A robot's front leg is an aluminium box tube, 50 mm wide across the bolts, 80 mm deep and with 2.5 mm walls. Three M8 bolts, 65 mm long, pass straight through its width and clamp a 4 mm bracket to one side with 6 kN each. Their lock nuts sit on the other side without washers. Without support, the hollow leg would be squeezed in.

Design the piece that stands inside the leg round each bolt and takes that force. The leg's holes will be drilled to suit it.

Two cables, up to 8 mm thick, run down inside the leg, 19 mm in front of and behind the bolts' line. The leg is also open to the motor below, so no water may get in at the bolts. The bracket has to lie flat on the leg. Quantity: 72 a year, two legs to a machine.

A plain tube between bolt head and nut takes the clamping in compression. It is turned from 6063-T6, the kind of alloy that welds readily to an aluminium leg, and cut to the leg's full 50 mm width so that the force never reaches the thin walls.

The bore is 9 mm, the normal clearance for M8. With 15.8 mm outside, the section is 132 mm² and 6 kN gives 45 MPa. Next to a weld this alloy still yields at about 65 MPa. The bare nut, though, presses on a ring only 11.6 mm across: 42 mm² and 143 MPa, so it would sink into the sleeve's end and the bolt would slacken. The designer of the bolted joint is therefore asked for a steel washer under each nut, 16 mm across and 1.6 mm thick. It spreads the force to a ring about 14.8 mm across: 108 mm² and 55 MPa. Bracket, sleeve, washer and a 9.5 mm nut add up to 65 mm, so the same designer is asked for bolts 70 mm long, which stand 5 mm out of the nut. The sleeve suits both as it is, but no leg may be bolted up without them. The nearer face of the thicker cable stays 7 mm away.

Welding it into both walls keeps the water out. Each outer end has a 1.5 mm bevel that the weld fills, so the bead can be dressed flush without being ground away, and the bracket lies flat. A 16 mm hole in the leg gives 0.2 mm of play for slipping it in.

The model, in FreeCAD:

```python
"""Front sleeve."""

import FreeCAD as App
import Part
from FreeCAD import Vector

CLEAR = {3: 3.4, 4: 4.5, 5: 5.5, 6: 6.6, 8: 9, 10: 11}  # ISO 273 clearance holes
LEG_W = 50
SLEEVE_D = 15.8
SLEEVE_BEVEL = 1.5


def rod(diameter, z0, z1):
    return Part.makeCylinder(diameter / 2, z1 - z0, Vector(0, 0, z0))


length = LEG_W

sleeve = rod(SLEEVE_D, -length, 0)
rims = [e for e in sleeve.Edges if isinstance(e.Curve, Part.Circle)]
sleeve = sleeve.makeChamfer(SLEEVE_BEVEL, rims)
sleeve = sleeve.cut(rod(CLEAR[8], -length, 0))

result = sleeve
Part.show(result)
```
